Four of these hang a tube cage, with the machine it carries, under a drone's deck. Design one.

Datum is the axis of the cage's top rail, a level aluminium tube 25 mm across with a 0.8 mm wall. The deck's flat underside, of aluminium sheet, lies 88 mm above it. Rail and deck are painted. An M5 bolt comes down through the deck, square to the rail and through its axis, and stands 7 mm out of the underside.

Cage and load weigh about 20 kg. At 3 g, with only two of the four carrying, each sees 300 N of pull.

The machine flies beside live power lines, so the rail mustn't be left electrically floating. Expect rain and -20 to 45 °C. The rail may be drilled, and its ends are free when this goes on. Yearly need: 48.

The rail's ends are free, so a closed sleeve slides on, and a post rises from it to the deck. Powder-printed PA12 makes both in one piece.

The sleeve is 48 mm long and 31 mm across, with a 25.3 mm bore for adhesive. A 3.1 mm cross hole takes a pin that sets its place and angle while the adhesive cures.

The post is 22 mm across over most of its height, with a 14 mm core that saves weight. Its ring of π × (11² - 7²) = 226 mm² carries 300 N at 1.3 MPa. It widens to 28 mm under the deck for a steadier seat. The top 22 mm has only a 6 mm hole, for a heat-set M5 insert that the bolt's 7 mm reach into.

Nylon insulates, so the hanger gets graphite-filled paint that also runs into the bore. The adhesive must be an electrically conductive epoxy, since a plain one would insulate the rail from that paint. The rail's own paint comes off under the sleeve, and the deck's under the post's 28 mm head, before they are joined.

The part in CadQuery (millimetres):

```python
"""Hanger."""

import cadquery as cq

BOND = 0.3
LEAD_IN = 0.5
TOP_Z = 865
TUBE_D = 25
SLEEVE_D = 31
SLEEVE_L = 48
PIN_D = 3
DECK_Z = 954
SHEET = 1


def sleeve_bore(length):
    """The bore of a fitting that slides along a cage tube, with its lead-ins and the hole for its pin."""
    r = (TUBE_D + BOND) / 2
    end = length / 2
    bore = (
        cq.Workplane("XY")
        .polyline([
            (-end, 0),
            (-end, r + LEAD_IN),
            (-end + LEAD_IN, r),
            (end - LEAD_IN, r),
            (end, r + LEAD_IN),
            (end, 0),
        ])
        .close()
        .revolve(360, (0, 0, 0), (1, 0, 0))
    )
    pin = cq.Workplane("XZ").circle((PIN_D + 0.1) / 2).extrude(SLEEVE_D, both=True)
    return bore.union(pin)


def make_hanger():
    """Carries the cage's top rail under the deck."""
    top = DECK_Z - SHEET - TOP_Z
    sleeve = cq.Workplane("YZ").circle(SLEEVE_D / 2).extrude(SLEEVE_L / 2, both=True)
    post = (
        cq.Workplane("XZ")
        .polyline([(0, 0), (13, 0), (11, 30), (11, top - 12), (14, top - 3), (14, top), (0, top)])
        .close()
        .revolve(360, (0, 0, 0), (0, 1, 0))
    )
    return (
        sleeve.union(post)
        .cut(sleeve_bore(SLEEVE_L))
        .cut(cq.Workplane("XY").circle(14 / 2).extrude(top - 22))
        .cut(cq.Workplane("XY", origin=(0, 0, top)).circle(6 / 2).extrude(-24))  # for an M5 insert
    )


result = make_hanger()
```
